Behind this door sit the vehicle's electronics. Datum is the door's middle on the cabinet's front face, x to the right, z up.

- A steel lip round the opening, 452 × 472 mm outside and centred at x = 10, stands 14 mm out. It presses into a foam seal, 12 × 6 mm, on the door.
- Two hinges have their pins at x = −247, 12 mm out, and z = ±172. Each leaf takes M4 screws at x = −232, 50 mm above and below its middle. When the door opens, its left edge swings past their fixed posts, which are 30 mm high.
- Two quarter-turn latches at x = 208, z = −160 and +194, each with a 22 mm barrel and a 10 mm peg 48 mm below.
- A clear sheet for the circuit diagram, inside, at x = −16, screwed at corners 325 × 428 mm apart.

It opens 90° by hand and is wiped daily. 50 a year.

A flat sheet this size would bow between its latches and leak at the seal, so I fold it into a tray: 510 × 510 mm of 2 mm DC01, with a 16 mm flange on all four sides. The flanges cover lip, seal and hinges.

The outer face stands 20 mm off the cabinet, and the flanges end 4 mm short of it. That puts the inner face at 18 mm and the seal's surface at 12, so the 14 mm lip sinks 2 mm into the foam.

The left flange has two openings, 34 mm high, for the hinge posts. Holes of 22.5 and 10.5 mm take each latch's barrel and peg. Holes of 4.5 mm serve hinge leaves and diagram sheet.

Laser and press brake need no special tools. But between each hinge opening and the outer face only 6 mm of flange is left, and the 12 mm die for this bend needs 8.5, so the strip would bulge. These two openings are therefore milled after folding, and their edges broken then. Hands touch the edges, and the sheet is too big to tumble, so they are broken by 0.3 mm by hand before folding. Then it is powder coated.

The model, in FreeCAD:

```python
"""Door. Built lying on its outer face, so that its own y points down the cabinet."""

import FreeCAD as App
import Part
from FreeCAD import Vector
from math import cos, pi, radians, sin

Z = Vector(0, 0, 1)
CLEAR = {3: 3.4, 4: 4.5, 5: 5.5, 6: 6.6, 8: 9, 10: 11}  # ISO 273
BUTTON_HOLE = 22.5  # IEC 60947-5-1
EDGE_BREAK = 0.3  # on the cut edges that a hand meets


def polar(r, angle):
    return r * cos(radians(angle)), r * sin(radians(angle))


def grid(us, vs):
    return [(u, v) for u in us for v in vs]


def both(u):
    return -u, u


SHEET = 2
DOOR = 510
DOOR_PROUD = 20
DOOR_GAP = 4
HINGE_X = -247
HINGES_Z = both(172)
LEAF_SCREWS = grid([15], both(50))
LATCH_X, LATCHES_Z, LATCH_PEG = 208, (-160, 194), 48
DIAGRAM, DIAGRAM_X = (345, 448, 2), -16
DIAGRAM_SCREWS = grid(both(DIAGRAM[0] / 2 - 10), both(DIAGRAM[1] / 2 - 10))


def slab(wide, deep, z0, z1, x=0, y=0):
    return Part.makeBox(wide, deep, z1 - z0, Vector(x - wide / 2, y - deep / 2, z0))


def holes(d, z0, z1, places):
    return [Part.makeCylinder(d / 2, z1 - z0, Vector(x, y, z0)) for x, y in places]


def flanges(sides, high, thick):
    """Flanges bent up at a radius of one thickness; each side is (direction, distance to its outer face, from, to)."""
    bent = []
    for angle, out, start, end in sides:
        def at(x, z):
            return Vector(x, -start, z)

        bend = out - 2 * thick
        inner_x, inner_z = polar(thick, -45)
        outer_x, outer_z = polar(2 * thick, -45)
        section = Part.Wire([
            Part.makeLine(at(bend, 0), at(bend, thick)),
            Part.Arc(at(bend, thick), at(bend + inner_x, 2 * thick + inner_z), at(out - thick, 2 * thick)).toShape(),
            Part.makeLine(at(out - thick, 2 * thick), at(out - thick, high)),
            Part.makeLine(at(out - thick, high), at(out, high)),
            Part.makeLine(at(out, high), at(out, 2 * thick)),
            Part.Arc(at(out, 2 * thick), at(bend + outer_x, 2 * thick + outer_z), at(bend, 0)).toShape(),
        ])
        flange = Part.Face(section).extrude(Vector(0, start - end, 0))
        bent.append(flange.rotated(Vector(0, 0, 0), Z, angle))
    return bent


def pan(wide, long, high, thick):
    """A tray with four flanges and relieved corners."""
    u, v = wide / 2 - 2 * thick, long / 2 - 2 * thick
    sides = [(a, wide / 2, 0.5 - v, v - 0.5) for a in (0, 180)] + [(a, long / 2, 0.5 - u, u - 0.5) for a in (90, 270)]
    return slab(2 * u, 2 * v, 0, thick).multiFuse(flanges(sides, high, thick))


def break_edges(sheet, thick, size):
    """Chamfers a sheet's outline and openings on both faces; fasteners' holes and the roots of reliefs stay square."""
    cuts, skins = [], []
    for face in sheet.Faces:
        narrow = face.Area < 0.6 * thick * sum(edge.Length for edge in face.Edges)
        (cuts if narrow else skins).append(face)
    rims = [edge for face in cuts for edge in face.Edges]
    edges = [
        edge
        for face in skins
        for edge in face.Edges
        if edge.Length > (pi * (CLEAR[10] + 1) if edge.isClosed() else 1) and any(edge.isSame(rim) for rim in rims)
    ]
    return sheet.makeChamfer(size, edges)


def shifted(places, u, v):
    return [(u + a, v + b) for a, b in places]


door = pan(DOOR, DOOR, DOOR_PROUD - DOOR_GAP, SHEET)
openings = [slab(3 * SHEET, 34, 3 * SHEET, DOOR_PROUD, -DOOR / 2, z) for z in HINGES_Z]  # for the hinge posts
openings += holes(CLEAR[4], 0, SHEET, [place for z in HINGES_Z for place in shifted(LEAF_SCREWS, HINGE_X, z)])
openings += holes(BUTTON_HOLE, 0, SHEET, [(LATCH_X, -z) for z in LATCHES_Z])
openings += holes(10.5, 0, SHEET, [(LATCH_X, LATCH_PEG - z) for z in LATCHES_Z])
openings += holes(CLEAR[4], 0, SHEET, shifted(DIAGRAM_SCREWS, DIAGRAM_X, 0))
door = door.cut(openings)
door = break_edges(door, SHEET, EDGE_BREAK)

result = door
Part.show(result)
```
